A robot's elbow needs a moving half that carries the forearm and up to 15 kg in the hand, 357 mm from the hinge. From the hinge's axis, with the arm hanging: the forearm's drive bolts on from below at a face 54 mm down, centred 16 mm back, with a 19 mm spigot and four M3 threads on a 31 mm circle at 45°. The upper arm's two plates stand 78 mm apart and carry bearings for 20 mm axles, which are pressed into this part. An actuator above and behind pushes with up to 4 kN on a 10 mm pin, 18 mm back and 19 mm up; its eye is 29 mm wide and sits in the middle. The elbow bends from 5° back to 145°. A cable must pass down into the forearm. Every gram here loads the shoulder. Yearly need: 200.

Between the plates the part turns through 150°, so its body is a barrel of 35 mm radius about the hinge, 74 mm wide, with a foot down to the forearm's face. A 29.2 mm slot takes the actuator's eye and the cable. Its floor is 12 mm thick, and the four M3 screws go in through it.

A level forearm loads that joint with 15 × 9.81 × 0.303 = 45 N m. Each screw then takes 45 / (4 × 0.011) = 1.0 kN, about 200 MPa.

The cheeks are 22.4 mm thick, far more than the pin needs: 4,000 / (2 × 10 × 22.4) is 9 MPa. So a curved pocket, 17 mm wide and 18.4 mm deep, is milled into each one round the axle. It saves about 196 g and leaves a 4 mm web, a 4.5 mm hub round the axle and solid metal at the pin. A set screw from behind locks the pin. Milled 7075 allows these thin sections, and both pivots are reamed in line.

CAD program (FreeCAD, mm):

```python
"""Elbow block. The barrel of the elbow, about its axis; the forearm's roll output bolts under it."""

import math
import FreeCAD as App
import Part
from FreeCAD import Vector

ELBOW_Y = -16
END_PLAY = 0.1
LEAD_IN = 0.5
CLEARANCE = {2: 2.4, 2.5: 2.9, 3: 3.4, 4: 4.5, 5: 5.5, 6: 6.6, 8: 9, 12: 13.5}
HEAD = {2: 3.8, 2.5: 4.5, 3: 5.5, 4: 7, 5: 8.5, 6: 10, 8: 13}  # ISO 4762, grade 12.9; every thread in metal takes threadlocker
X, Y, Z = Vector(1, 0, 0), Vector(0, 1, 0), Vector(0, 0, 1)
BOTH = (1, -1)


def polar(r, degrees):
    return r * math.cos(math.radians(degrees)), r * math.sin(math.radians(degrees))


def bolt_circle(d, count, start=0):
    return [polar(d / 2, start + 360 * k / count) for k in range(count)]


def lobes(x, circles):
    """A face across X, wrapped anticlockwise round circles (y, z, r); an r of 0 is a corner."""
    following = [*circles[1:], circles[0]]
    spans = []
    for (u0, v0, r0), (u1, v1, r1) in zip(circles, following):
        turn = math.atan2(v1 - v0, u1 - u0) - math.acos((r0 - r1) / math.hypot(u1 - u0, v1 - v0))
        out = Vector(0, math.cos(turn), math.sin(turn))
        spans.append((turn, Vector(x, u0, v0) + out * r0, Vector(x, u1, v1) + out * r1))
    edges = []
    for (u, v, r), (turn, a, b), (after, c, _) in zip(following, spans, [*spans[1:], spans[0]]):
        edges.append(Part.LineSegment(a, b).toShape())
        if r:
            mid = turn + (after - turn) % (2 * math.pi) / 2
            edges.append(Part.Arc(b, Vector(x, u + r * math.cos(mid), v + r * math.sin(mid)), c).toShape())
    return Part.Face(Part.Wire(edges))


def slot_arc(x, r, start, end, width):
    """A face across X: a round-ended slot along an arc about the X axis."""
    half = width / 2
    middle = (start + end) / 2

    def at(radius, degrees, along=0):
        u, v = polar(radius, degrees)
        du, dv = polar(along, degrees + 90)
        return Vector(x, u + du, v + dv)

    return Part.Face(Part.Wire([
        Part.Arc(at(r + half, start), at(r + half, middle), at(r + half, end)).toShape(),
        Part.Arc(at(r + half, end), at(r, end, half), at(r - half, end)).toShape(),
        Part.Arc(at(r - half, end), at(r - half, middle), at(r - half, start)).toShape(),
        Part.Arc(at(r - half, start), at(r, start, -half), at(r + half, start)).toShape(),
    ]))


def spot(axis, uv, level):
    u, v = uv
    return Vector(level, u, v) if axis == X else Vector(u, level, v) if axis == Y else Vector(u, v, level)


def holes(body, axis, places, d, start, end):
    way = axis * math.copysign(1, end - start)
    for p in places:
        body = body.cut(Part.makeCylinder(d / 2, abs(end - start), spot(axis, p, start), way))
    return body


def counterbored(body, axis, places, m, start, seat, end):
    body = holes(body, axis, places, HEAD[m] + 1, start, seat)
    return holes(body, axis, places, CLEARANCE[m], start, end)


def lead_ins(body, axis, places, d, face, way):
    """Chamfers the mouths of bores that go this way into a face."""
    for p in places:
        body = body.cut(Part.makeCone(d / 2 + LEAD_IN, d / 2 - LEAD_IN, 2 * LEAD_IN, spot(axis, p, face), axis * way))
    return body


def seat_through(body, axis, places, d, half):
    """A bore for a pin, axle or bush, with a lead-in at each end."""
    body = holes(body, axis, places, d, -half, half)
    for s in BOTH:
        body = lead_ins(body, axis, places, d, s * half, -s)
    return body


CENTRE = [(0, 0)]
BEARINGS = {"685": (5, 11, 5), "6801": (12, 21, 5), "6802": (15, 24, 5), "6804": (20, 32, 7), "6004": (20, 42, 12),
            "QJ801": (12, 21, 5), "QJ805": (25, 37, 7), "QJ906": (30, 47, 9)}


class Rotary:
    """A joint unit along Z, with its output face at z = 0 and its motor below. The reducer has the gear set, bearing and diameter of a CSD-2UH unit;
    its supplier makes case and output flange to these lengths and bolt circles."""

    def __init__(self, out_circle, out_m, out_count, bearing):
        self.out_m = out_m
        self.shaft = BEARINGS[bearing][0]
        self.nose = self.shaft + 4  # spigot that centres the driven link
        self.output = bolt_circle(out_circle, out_count, 180 / out_count)


SMALL = Rotary(31, 3, 4, "6802")


def output_seat(body, u, axis, at, face, back, grip):
    """Centring bore and counterbored circle of a link that an output flange drives."""
    body = holes(body, axis, [at], u.nose, face, back)
    return counterbored(body, axis, shifted(u.output, at), u.out_m, back, face + math.copysign(grip, back - face), face)


def shifted(places, by):
    return [(u + by[0], v + by[1]) for u, v in places]


PIN, EYE_WIDTH = {"Thigh": 12, "Elbow": 10}, {"Thigh": 27, "Elbow": 29}
AXLE = 20
FOREARM_DROP = 54
ELBOW_LEVER = (18, 19)
ELBOW_HALF, ELBOW_R = 37, 35
ELBOW_SLOT = EYE_WIDTH["Elbow"] / 2 + END_PLAY
ELBOW_LOCK = 26

middle = -ELBOW_Y
profile = lobes(-ELBOW_HALF, [(0, 0, ELBOW_R), (middle - 24, -FOREARM_DROP, 0), (middle + 22, -FOREARM_DROP, 0)])
part = profile.extrude(X * (2 * ELBOW_HALF))

slot = Part.makeBox(2 * ELBOW_SLOT, 100, 102, Vector(-ELBOW_SLOT, -50, -42))
slot = slot.makeFillet(8.5, [e for e in slot.Edges if e.BoundBox.YLength > 99 and e.CenterOfMass.z < 0])
part = part.cut(slot)

for s in BOTH:
    pocket = slot_arc(s * ELBOW_HALF, 23, 105, 350, 17)
    part = part.cut(pocket.extrude(X * (-s * (ELBOW_HALF - ELBOW_SLOT - 4))))

part = seat_through(part, X, CENTRE, AXLE, ELBOW_HALF)
part = seat_through(part, X, [ELBOW_LEVER], PIN["Elbow"], ELBOW_HALF)
part = holes(part, Y, [(ELBOW_LOCK, ELBOW_LEVER[1])], 4, ELBOW_LEVER[0], ELBOW_R)
part = holes(part, Y, [(ELBOW_LOCK, ELBOW_LEVER[1])], 6, ELBOW_LEVER[0] + 9, ELBOW_R)
part = output_seat(part, SMALL, Z, (0, middle), -FOREARM_DROP, -20, 6)

result = part
Part.show(result)
```
